This rib closes the fuselage's wing stub at the seam where a drone's outer wing plugs on. Everything that crosses the seam goes through it.

In the wing's plane, with y aft from the nose tip and z from the wing's datum:
- Main joiner sleeve, 28 mm outside, at y 572, z 8. In a 3 g pull-up it lifts on the rib with about 960 N.
- Incidence pin sleeve, 10 mm outside, at y 705, z 4.5.
- Electrical socket, 24 x 10 mm, centred at y 650, z 6.
- Plywood frames arrive from inboard at y 547 (3 mm, with a further 3 mm layer behind it), 597 (3 mm) and 690 (6 mm). They must be held.
- Shells: leading edge at y 462, trailing edge at y 776; at y 572 there is about 25 mm above the datum and 9 mm below.
- The outer face lies on the seam; the wing begins 0.3 mm beyond.

Landing loads also arrive through the front frame. 200 a year.

The joiner sleeve takes 28 of the 34 mm of height, so only about 3 mm of rib remain above and below it. Height cannot be added; thickness can. I make the rib 6 mm thick, and the sleeve then presses with 960/(28 x 6) = 5.7 MPa.

Birch plywood glues to the sleeves, the frames and the shells alike, and a laser cuts every opening in one setting. Their positions relative to each other decide whether a wing fits.

The sleeve holes are 28.2 and 10.2 mm, with a thin glue line all round. The socket's window has 0.1 mm on each side.

Three mortises take the frames' tenons. The front one is 3 mm longer for the added layer. The middle one has 0.8 mm of room for resin all round its tenon, since only the other two should locate the rib. Room behind the tenon alone would leave 0.1 mm ahead, above and below, and a frame that stands a little too far forward, too high or too low would bind.

The outline follows both shells and stops at y 752, ahead of the thin trailing edge.

CAD program (build123d, mm):

```python
"""Root rib. x is the brief's y, and y its z; z = 0 is the middle of the thickness, 3 mm from the seam."""

import math
from bisect import bisect
from functools import cache
from build123d import *

PLY = 3
BOND = 0.2
BODY = ((40, 36, 26, 44), (120, 85, 77, 77), (200, 127, 117, 97), (300, 166, 152, 115), (420, 195, 175, 129), (560, 208, 177, 137), (700, 191, 159, 131),
        (850, 145, 130, 111), (1000, 96, 101, 85), (1150, 67, 76, 59), (1350, 45, 50, 37), (1550, 31, 35, 24), (1730, 22, 23, 16))
FULLNESS = 2.1  # of the sections; 2 is an ellipse
TAIL_ROUND = 1730
TAIL_END = 1754
BLEND = ((0, 335, 854, 122, 104), (150, 365, 835, 97, 83), (250, 394, 816, 65, 59), (340, 424, 791, 42, 35), (420, 447, 779, 30.5, 17.5), (500, 462, 776, 25.2, 9.2), (560, 463, 776, 25.2, 9.2))
FILLET = 90  # how widely root and fuselage melt into each other
WING_SEAM, DIHEDRAL = 500, 3
SLEEVE_D = 28
JOINER_Y = 572
JOINER_Z = 8
WING_PIN_D = 8
WING_PIN_Y = 705
WING_PIN_Z = 4.5
PLUG_Y, PLUG_Z, PLUG_W, PLUG_H = 650, 6, 24, 10
FRAMES = {"Nose": 124.5, "Tilt": 205, "Battery": 345, "Front main": 547, "Rear main": 597, "Rear spar": 690, "Bay": 825, "Leg": 1113.5, "Aft leg": 1164.5, "Tail": 1380}
FRAME_T = {name: 2 * PLY if name in ("Tilt", "Rear spar") else PLY for name in FRAMES}  # the two that carry the rotors are doubled
CARRY_THROUGH = ("Front main", "Rear main", "Rear spar")
STUB_RIBS = {"Inner": -307, "Middle": -150, "Root": -PLY}  # in the wing's plane
ROOT_T = 2 * PLY  # the root rib and the tips of the front main frame take the landing, and are doubled
MORTISE_ROOM = {"Front main": PLY, "Rear main": 0, "Rear spar": 0}  # behind a frame's tenon in the root rib, for the doubler's tenon
RESIN_ROOM = {"Front main": 0, "Rear main": 0.7, "Rear spar": 0}  # all round a tenon, beyond the glue line, since the other two locate the rib
RIB_LAP = 7


@cache
def curve(rows):
    """A natural cubic spline through the rows: gives their other columns at any value of the first."""
    xs, steps = [r[0] for r in rows], [b[0] - a[0] for a, b in zip(rows, rows[1:])]
    columns = []
    for ys in list(zip(*rows))[1:]:
        bends = [0.0] * len(rows)
        for _ in range(40):
            for k in range(1, len(rows) - 1):
                kink = (ys[k + 1] - ys[k]) / steps[k] - (ys[k] - ys[k - 1]) / steps[k - 1]
                bends[k] = (6 * kink - steps[k - 1] * bends[k - 1] - steps[k] * bends[k + 1]) / (2 * (steps[k - 1] + steps[k]))
        columns.append((ys, bends))

    def at(x):
        k = min(max(bisect(xs, x) - 1, 0), len(steps) - 1)
        b = (x - xs[k]) / steps[k]
        a = 1 - b
        return [a * ys[k] + b * ys[k + 1] + ((a**3 - a) * m[k] + (b**3 - b) * m[k + 1]) * steps[k] ** 2 / 6 for ys, m in columns]
    return at


body_row = curve(BODY)
blend_row = curve(tuple((-x, *rest) for x, *rest in BLEND[:0:-1]) + BLEND)


def crowded(a, b, steps):
    """Values from a to b that crowd at both ends, where a section turns fastest."""
    return [(a + b) / 2 - (b - a) / 2 * math.cos(math.pi * k / steps) for k in range(steps + 1)]


def aerofoil(y, leading, trailing):
    u = (y - leading) / (trailing - leading)
    return 6.6 * u * (1 - u) * (abs(1 - u) + 0.02)


def fuselage_form(x, y, side):
    half, height, depth = body_row(min(max(y, BODY[0][0]), TAIL_END + 10))
    ends = (max(y - TAIL_ROUND, 0) / (TAIL_END - TAIL_ROUND)) ** 2 + (max(90 - y, 0) / 40) ** 2
    hull = height**2 * (1 - abs(x / half) ** FULLNESS - ends)
    leading, trailing, up, down = blend_row(x)
    root = up**2 * aerofoil(y, leading, trailing)
    square = max(hull, root) + FILLET**2 * math.log1p(math.exp(-abs(hull - root) / FILLET**2))
    share = math.exp((hull - square) / FILLET**2)
    return square if side > 0 else square * (share * depth / height + (1 - share) * down / up) ** 2


def edge_between(inside, near, far):
    """The last value on the way from near to far at which inside() is still positive."""
    if inside(far) > 0:
        return far
    for _ in range(26):
        middle = (near + far) / 2
        near, far = (middle, far) if inside(middle) > 0 else (near, middle)
    return near


def height(form, x, y, side):
    return side * math.sqrt(max(form(x, y, side), 0))


def depth_under(form, x, y, z):
    """How far a point lies inside the skin."""
    side = 1 if z >= 0 else -1
    square = form(x, y, side)
    return (square - z * z) / math.hypot((form(x + 0.01, y, side) - square) / 0.01, (form(x, y + 0.01, side) - square) / 0.01, 2 * z, 1e-6)


def former(form, place, near, far, middle=None, thick=PLY, steps=40, gap=BOND):
    """The outline of a plate that stands at place inside a skin, from near to far along its own x, a glue line clear of the skin on both faces."""
    plane = Plane(place)
    axes = list(zip(plane.origin, plane.x_dir, plane.y_dir, plane.z_dir))

    def inside(u, v):
        return min(depth_under(form, *(o + u * a + v * b + w * c for o, a, b, c in axes)) for w in (-thick / 2, thick / 2)) - gap
    middle = (near + far) / 2 if middle is None else middle
    start, end = (edge_between(lambda u: inside(u, 0), middle, limit) for limit in (near, far))
    top, bottom = ([(u, edge_between(lambda v: inside(u, v), 0, reach)) for u in crowded(start, end, steps)] for reach in (200, -200))
    if start == near:
        edges = [Edge.make_spline(top), Edge.make_line(top[-1], bottom[-1]), Edge.make_spline(bottom), Edge.make_line(bottom[0], top[0])]
    elif end == far:
        edges = [Edge.make_spline(bottom[:0:-1] + [(start, 0)] + top[1:]), Edge.make_line(top[-1], bottom[-1])]
    else:
        edges = [Edge.make_spline([(start, 0), *top[1:-1], (end, 0), *bottom[-2:0:-1]], periodic=True)]
    face = Face(Wire(edges))
    return face if face.normal_at().Z > 0 else -face


ACROSS = Plane.YZ.location  # a rib, or anything round whose axis runs along the span
LEFT_WING = Pos(WING_SEAM, 0, 0) * Rot(0, -DIHEDRAL, 0)
beside = lambda name, side: FRAMES[name] + side * (FRAME_T[name] + BOND) / 2  # a glue line ahead of or behind a frame


def plate(sketch, thick=PLY):
    with BuildPart() as part:
        add(sketch)
        extrude(amount=thick / 2, both=True, dir=(0, 0, 1))
    return part.part


def window(x0, x1, y0, y1, radius=0.0):
    """An opening in the sketch being built."""
    with Locations(((x0 + x1) / 2, (y0 + y1) / 2)):
        if radius:
            RectangleRounded(abs(x1 - x0), abs(y1 - y0), radius, mode=Mode.SUBTRACT)
        else:
            Rectangle(abs(x1 - x0), abs(y1 - y0), mode=Mode.SUBTRACT)


def holes(points, d):
    with Locations(*points):
        Circle(d / 2, mode=Mode.SUBTRACT)


def rib_lap(rib, name):
    """The height at which a rib of the wing root and a frame meet in their slots, in the wing's plane; the root rib has mortises instead."""
    root = (LEFT_WING * Pos(STUB_RIBS[rib], 0, 0)).position
    return height(fuselage_form, root.X, FRAMES[name], 1) - root.Z - RIB_LAP


def tenon(name):
    """Bottom and top of a frame's tenon in the root rib."""
    return [part * height(fuselage_form, WING_SEAM, FRAMES[name], side) for part, side in ((0.3, -1), (0.65, 1))]


name = "Root"
near = 400
far = 752
thick = ROOT_T

with BuildSketch() as sketch:
    add(former(fuselage_form, LEFT_WING * Pos(STUB_RIBS[name], 0, 0) * ACROSS, near, far, JOINER_Y, thick, gap=BOND / (10 if name == "Inner" else 2)))
    holes([(JOINER_Y, JOINER_Z)], SLEEVE_D + BOND)
    if name != "Inner":
        holes([(WING_PIN_Y, WING_PIN_Z)], WING_PIN_D + 2 + BOND)
    for frame in CARRY_THROUGH:
        bottom, top = tenon(frame) if name == "Root" else (-200, rib_lap(name, frame))
        room = RESIN_ROOM[frame] * (name == "Root")
        window(beside(frame, -1) - room, beside(frame, 1) + MORTISE_ROOM[frame] * (name == "Root") + room, bottom - BOND / 2 - room, top + BOND / 2 + room)
    if name == "Root":
        window(PLUG_Y - PLUG_W / 2 - 0.1, PLUG_Y + PLUG_W / 2 + 0.1, PLUG_Z - PLUG_H / 2 - 0.1, PLUG_Z + PLUG_H / 2 + 0.1)
    else:
        window(610, 676, *((-46, 88) if name == "Inner" else (-8, 30)), 14)

result = plate(sketch.sketch, thick)
```
